In the overload clutch of a prosthetic hand, a disc spring must press evenly on a friction lining without rubbing on it. Design the piece between them. The lining is a flat ring, Ø20.4 outside and Ø15 inside. The spring pushes with 850 N on its Ø20 outer edge, on the other side. Both lie round a hub with an M10 thread that has one flat, 4.3 mm from the axis, and the piece has to turn with that hub yet slide along it. When the clutch slips it takes half of 1.5 N m to the hub. The wheel's recess round it is Ø21, and the clutch runs in grease. We need 600 a year.

It is a flat washer with a D-shaped hole. At Ø20.4 it covers the lining fully and stays 0.3 mm clear of the recess. The spring's edge at Ø20 presses over the lining's outer part, so the washer is backed where it is loaded and 0.6 mm is thick enough.

The hole is Ø10.2 with its flat at 4.4 mm, 0.1 mm clear of the hub, so the washer follows as the lining beds in. The 0.75 N m meets the hub near the end of the flat, some 2.4 mm out, with about 300 N on a 0.6 mm edge. That calls for hard-rolled 301 strip.

Laser cutting makes the D-hole without a tool, and the strip is already flat and smooth. Tumbling takes off the burr that would score the lining.

CAD program (OpenSCAD, mm):

```openscad
// Clutch washer.

$fn = 96;

FLOAT = 0.1;
CLUTCH_D = 20.4;
CLUTCH_WASHER_T = 0.6;
CLUTCH_THREAD = 10;
CLUTCH_FLAT = 4.3;
eps = 0.01;

// A round with one flat, on -X.
module keyed_face(d, flat) {
    intersection() {
        circle(d = d);
        translate([-flat, -d]) square([flat + d, 2 * d]);
    }
}

difference() {
    cylinder(h = CLUTCH_WASHER_T, d = CLUTCH_D);
    translate([0, 0, -eps])
        linear_extrude(CLUTCH_WASHER_T + 2 * eps)
            keyed_face(CLUTCH_THREAD + 2 * FLOAT, CLUTCH_FLAT + FLOAT);
}
```
